Each track frame of a 123 kg loaded robot hangs on the hull at four points, and this part bridges the gap at one of them. The frame's inner face stands 59 mm from the hull's outer face. The hull wall is 4 mm thick with a 13.3 mm hole; an M8 screw with an 18 mm flange comes from inside. From the other side an M8 screw comes through the frame and reaches 18 mm beyond its face. On a hard landing one point sees about 350 N across its axis and 1.4 kN along it. It must place the frame on the hull without measuring, and it stands in mud and spray. 960 a year.

The two screws can't meet, so the post is solid in the middle and tapped M8 from both ends, 20 mm deep for the frame and 22 mm for the hull. About 11 mm of metal stays between the holes, which also keeps water from passing through the post. Water could still creep round the spigot into the hull, so the shoulder is bedded in sealant when the frame is mounted.

I turn it from 6061-T6 bar, 25 mm across and 59 mm between its faces. The sideways load bends it with 350 N × 59 / 2 = 10 N m, only 7 MPa in the tapped section. The diameter serves the shoulder instead: it must reach well beyond the 13.3 mm hole to seat firmly on the hull.

A 13 mm spigot finds that hole and places the frame. It is 3.5 mm long, half a millimetre less than the wall, so that the inner screw's flange clamps the wall and not the spigot. A 0.8 mm chamfer helps it in. The post is anodised black against corrosion.

The model, in build123d:

```python
"""Frame post."""

from build123d import *

PITCH = {2: 0.4, 3: 0.5, 4: 0.7, 5: 0.8, 6: 1, 8: 1.25, 10: 1.5, 12: 1.75}
TRACK_X = 290
FRAME_GAP = 52
FRAME_T = 5
FRAME_OUT = FRAME_GAP / 2 + FRAME_T
POST_SPIGOT = 13
HULL_HALF = 200
SIDE_T = 4
Z = Vector(0, 0, 1)
ADD, CUT = Mode.ADD, Mode.SUBTRACT
UP = (Align.CENTER, Align.CENTER, Align.MIN)


def at(point, way=Z, x=None):
    """The place at a point whose z axis points along way."""
    return Plane(Vector(point), x_dir=x, z_dir=way).location


def boss(d, points, way, length, mode=ADD):
    with Locations(*[at(p, way) for p in points]):
        Cylinder(d / 2, length, align=UP, mode=mode)


def drill(d, points, way, depth, point=False):
    """Holes from the points along way: through or flat-bottomed, or ending in a 118 degree point."""
    boss(d, points, way, depth, CUT)
    if point:
        with Locations(*[at(Vector(p) + way * depth, way) for p in points]):
            Cone(d / 2, 0, 0.3 * d, align=UP, mode=CUT)


def tap(m, points, way, depth):
    """Blind threads, drilled two pitches deeper."""
    drill(m, points, way, depth)
    drill(round(m - PITCH[m] + 0.001, 1), points, way, depth + 2 * PITCH[m], point=True)


def turned(profile, mode=ADD):
    """Revolves corners (diameter, z) or (diameter, z, chamfer) about z."""
    corners = []
    for a, b, c in zip(profile[-1:] + profile[:-1], profile, profile[1:] + profile[:1]):
        p = Vector(b[0] / 2, 0, b[1])
        corners += [p + (Vector(n[0] / 2, 0, n[1]) - p).normalized() * b[2] for n in (a, c)] if len(b) > 2 else [p]
    revolve(Face(Wire.make_polygon(corners)), Axis.Z, mode=mode)


length = TRACK_X - FRAME_OUT - HULL_HALF
end = length + SIDE_T - 0.5
with BuildPart() as p:
    turned([(0, 0), (25, 0, 0.5), (25, length, 0.5), (POST_SPIGOT, length), (POST_SPIGOT, end, 0.8), (0, end)])
    tap(8, [(0, 0, 0)], Z, 20)
    tap(8, [(0, 0, end)], -Z, 22)

result = p.part
```
